The moving table of a small air slide carries 6 kg on its flat work face and runs on two hardened rails, 10 high. Taking x from its rear end, y from the middle and height from the work face, the rails lie at |y| 13.5 to 26.5 from x 2 to 82, 9.5 high, on M5 screws at |y| 21, x 18, 42 and 66; one must be pressed sideways to preload the rollers. A guide bar 24 wide hangs midway between them down to height 10, and the housing passes at height 20.2, or 21 beyond y −26.5 and 24.8 beyond y 30.2. The front end, at x 93, takes a thrust plate: M5 at y ±29, height 6.5, and 4 mm pins at y ±20, height 5. A stop lug on the side at y −37.5 uses M6 threads at x 13.5 and 25.5, height 13.5, and takes 1,200 N. Customers need M5 threads at x 12.5 and 72.5, y ±16, 5 mm dowels at x 33.5 and 68.5, y −30, and access for M5 bolts at x 13.5 and 68.5. Yearly need: 1,500.

A channel section does the whole job, so I extrude it in 6063-T6, saw it and machine the rail seats last, then hard anodise. In steel it would weigh almost three times as much, and all of that has to be stopped at each stroke.

The floor is 9.5 mm under the rails and 9 mm between them, out to 11 mm from the middle. That clears the guide bar by 1 mm, but by only 0.5 mm along its edges, which overhang the 9.5 mm floor. The near wall gives one rail a fixed shoulder. The far wall stands 0.3 mm off the other rail and holds four M4 set screws at height 14, which set the preload.

The near wall is 11 mm thick, enough thread for the lug's M6 screws, and ends at height 20.5, 0.5 mm under the housing. The customer's M5 threads go right through the floor beneath the rails, so their screws may enter 8 mm at most. Two 9.5 mm holes let the mounting bolts and their heads through.

The model, in FreeCAD:

```python
"""Table. Its rear end is at x = 1.5, so every x here is 1.5 more than from that end; the work face is at z = 0."""

import math
import FreeCAD as App
import Part
from FreeCAD import Vector

PORT_D = 9.728
STOP_D = 12
TAP_DRILL = {2.5: 2.05, 4: 3.3, 5: 4.2, 6: 5, PORT_D: 8.6, STOP_D: 10.8}
CBORE = {5: 9.5, 6: 11}
DRILL_POINT = 140
LEAD = 0.3  # lead-in chamfer
FAR_FACE = 35
SHOULDER_Z = 21
DIE_R = 0.4
RUN_GAP = 0.5
MOUNT_X = (15, 70)
DOWEL_D, DOWEL_DEPTH, DOWEL_SLOT_L = 5, 5, 6
DOWEL_X, DOWEL_SLOT_X, DOWEL_Y = 70, 35, -30
TABLE_X, TABLE_L = 1.5, 93
TABLE_END = TABLE_X + TABLE_L
TABLE_NEAR = -37.5
TABLE_WALL_Z = SHOULDER_Z - RUN_GAP
FLOOR_Z, FLOOR_Y = 9, 11
LIP_Y, LIP_Z = 31, 24
GUTTER_Y, GUTTER_W, GUTTER_Z = -31, 3, 18.5
PRELOAD_GAP = 0.3
PRELOAD_X = (12, 33, 56, 77)
TOOLING_X, TOOLING_Y = (14, 74), 16  # four M5, for screws that go 8 deep at most
BAR_L = 80
RAIL_X = 3.5
RAIL_OUT = 26.5
RAIL_Z0 = 9.5
RAIL_Z1 = 19.5
RAIL_SCREW_Y, RAIL_SCREW_PITCH = 21, 24
RAIL_SCREW_X = tuple(RAIL_X + BAR_L / 2 + k * RAIL_SCREW_PITCH for k in (-1, 0, 1))
ROW_Z = 14
PLATE_SCREW_Y = 29
PLATE_SCREW_Z = 6.5
PLATE_THREAD, PLATE_DRILL = 11, 13.5
PIN_L = 10
PIN_OUT = 4
PIN_Y = 20
PIN_Z = 5
PIN_TIGHT = 3.98
PIN_DEPTH = PIN_L - PIN_OUT
PIN_DRILL_D, PIN_DRILL = 3.8, 7
LUG_X = 21
LUG_Z = 13.5
LUG_PITCH = 12  # two M6 hold 2250 N by friction


def drilled(p, into, d, depth, point=True):
    """A drilled hole from the point p, going along the unit vector into."""
    hole = [Part.makeCylinder(d / 2, depth, p, into)]
    if point:
        hole.append(Part.makeCone(d / 2, 0, d / 2 / math.tan(math.radians(DRILL_POINT / 2)), p + into * depth, into))
    return hole


def lead_in(p, into, d):
    """The chamfer at the mouth of a hole of diameter d."""
    return [Part.makeCone(d / 2 + LEAD, d / 2, LEAD, p, into)]


def tapped(p, into, d, thread, drill=0):
    """A tapped hole; blind, if the tap drill's depth is given."""
    hole = drilled(p, into, d, thread, point=False) + lead_in(p, into, d)
    if drill:
        hole += drilled(p, into, TAP_DRILL[d], drill)
    return hole


def pin_hole(p, into, d):
    """A blind hole, reamed for a locating pin."""
    return drilled(p, into, PIN_DRILL_D, PIN_DRILL) + drilled(p, into, d, PIN_DEPTH, point=False) + lead_in(p, into, d)


def corners(solid, *points):
    """The solid's edges along x that pass through the points, given in y and z."""
    return [e for e in solid.Edges
            if e.BoundBox.XLength > TABLE_L / 2
            and any(math.hypot(e.CenterOfMass.y - y, e.CenterOfMass.z - z) < 0.01 for y, z in points)]


def table_section():
    """The table's extrusion, in y and z."""
    far_wall, near_wall = RAIL_OUT + PRELOAD_GAP, -RAIL_OUT
    gutter_in, gutter_out = GUTTER_Y + GUTTER_W / 2, GUTTER_Y - GUTTER_W / 2
    points = [(TABLE_NEAR, 0), (FAR_FACE, 0), (FAR_FACE, LIP_Z), (LIP_Y, LIP_Z), (LIP_Y, RAIL_Z1),
              (far_wall, RAIL_Z1), (far_wall, RAIL_Z0), (FLOOR_Y, RAIL_Z0), (FLOOR_Y, FLOOR_Z), (-FLOOR_Y, FLOOR_Z),
              (-FLOOR_Y, RAIL_Z0), (near_wall, RAIL_Z0), (near_wall, RAIL_Z1), (gutter_in, RAIL_Z1), (gutter_in, GUTTER_Z),
              (gutter_out, GUTTER_Z), (gutter_out, TABLE_WALL_Z), (TABLE_NEAR, TABLE_WALL_Z)]
    outline = Part.makePolygon([Vector(TABLE_X, y, z) for y, z in points + points[:1]])
    solid = Part.Face(outline).extrude(Vector(TABLE_L, 0, 0))
    return solid.makeFillet(DIE_R, corners(solid, (FAR_FACE, LIP_Z), (LIP_Y, LIP_Z), (LIP_Y, RAIL_Z1), (gutter_in, RAIL_Z1), (gutter_in, GUTTER_Z),
                                           (gutter_out, GUTTER_Z), (gutter_out, TABLE_WALL_Z), (TABLE_NEAR, TABLE_WALL_Z)))


def dowel_slot():
    """The dowel slot, along x."""
    r, half = DOWEL_D / 2, (DOWEL_SLOT_L - DOWEL_D) / 2
    x0, x1 = DOWEL_SLOT_X - half, DOWEL_SLOT_X + half
    y0, y1 = DOWEL_Y - r, DOWEL_Y + r
    outline = Part.Wire([
        Part.LineSegment(Vector(x0, y0, 0), Vector(x1, y0, 0)).toShape(),
        Part.Arc(Vector(x1, y0, 0), Vector(x1 + r, DOWEL_Y, 0), Vector(x1, y1, 0)).toShape(),
        Part.LineSegment(Vector(x1, y1, 0), Vector(x0, y1, 0)).toShape(),
        Part.Arc(Vector(x0, y1, 0), Vector(x0 - r, DOWEL_Y, 0), Vector(x0, y0, 0)).toShape(),
    ])
    return Part.Face(outline).extrude(Vector(0, 0, DOWEL_DEPTH))


part = table_section()
up, down = Vector(0, 0, 1), Vector(0, 0, -1)
holes = []
for s in (-1, 1):
    for x in RAIL_SCREW_X:
        holes += tapped(Vector(x, s * RAIL_SCREW_Y, RAIL_Z0), down, 5, RAIL_Z0)

# Work face: tooling threads, ways for the body's through bolts, dowel hole and slot
for s in (-1, 1):
    for x in TOOLING_X:
        holes += tapped(Vector(x, s * TOOLING_Y, 0), up, 5, RAIL_Z0)
for x in MOUNT_X:
    holes += drilled(Vector(x, 0, 0), up, CBORE[5], FLOOR_Z, point=False)
    holes += lead_in(Vector(x, 0, 0), up, CBORE[5])
holes += drilled(Vector(DOWEL_X, DOWEL_Y, 0), up, DOWEL_D, DOWEL_DEPTH, point=False)
holes.append(dowel_slot())

# Pins and threads for the end plate, threads for the stop lug and the preload screws
for s in (-1, 1):
    holes += pin_hole(Vector(TABLE_END, s * PIN_Y, PIN_Z), Vector(-1, 0, 0), PIN_TIGHT)
    holes += tapped(Vector(TABLE_END, s * PLATE_SCREW_Y, PLATE_SCREW_Z), Vector(-1, 0, 0), 5, PLATE_THREAD, PLATE_DRILL)
    holes += tapped(Vector(LUG_X + s * LUG_PITCH / 2, TABLE_NEAR, LUG_Z), Vector(0, 1, 0), 6, -RAIL_OUT - TABLE_NEAR)
for x in PRELOAD_X:
    holes += tapped(Vector(x, FAR_FACE, ROW_Z), Vector(0, -1, 0), 4, FAR_FACE - RAIL_OUT)

result = part.cut(holes).removeSplitter()
Part.show(result)
```
